Please close off the screw holes at the wrist of a prosthetic hand. Each hole is a 10.4 mm bore in a plastic ear. At its bottom lies the 7.6 mm button head of the wrist screw. The ear's outer face is 1.3 mm above the top of that head at the middle of the bore, and on one type of ear up to 0.5 mm lower at the bore's edge, because the face is domed.

The screw sets the wrist's friction, so the wearer's technician must get at it every few months with nothing more than a small blade. In between, the cover must stay in through knocks, sweat and sleeves pulled over it, and must not scratch or snag. It carries no load. We use 200 a year.

The cover has to hold itself in, come out with a blade, and feel smooth. A plain rubber disc does all three without glue or thread. I cut it from 1.5 mm EPDM sheet, which stands sweat.

It is 10.8 mm across in a 10.4 mm bore, so 0.4 mm of squeeze holds it. Lying on the screw head, it stands 0.2 mm proud at the middle of the ear. Where the domed face is lowest, the bore still grips 0.8 mm of its edge, and 0.7 mm of soft rubber stands out.

A round-ended notch, 1.8 mm wide and 2 mm deep, is cut into the rim. A blade goes in there and lifts the disc, so the ear's edge needs no recess. The notch still leaves most of the rim to grip.

CAD program (CadQuery, mm):

```python
"""Wrist disc."""

import cadquery as cq

DISC_D, DISC_SQUEEZE, DISC_T, DISC_NOTCH = 10.4, 0.4, 1.5, 1.8


def make_wrist_disc():
    """A rubber disc over the wrist screw, tight in the ear; a notch takes a blade."""
    return (
        cq.Workplane("XY")
        .circle((DISC_D + DISC_SQUEEZE) / 2)
        .extrude(DISC_T)
        .pushPoints([(-DISC_D / 2, 0)])
        .slot2D(2 * DISC_NOTCH, DISC_NOTCH)
        .cutThruAll()
    )


result = make_wrist_disc()
```
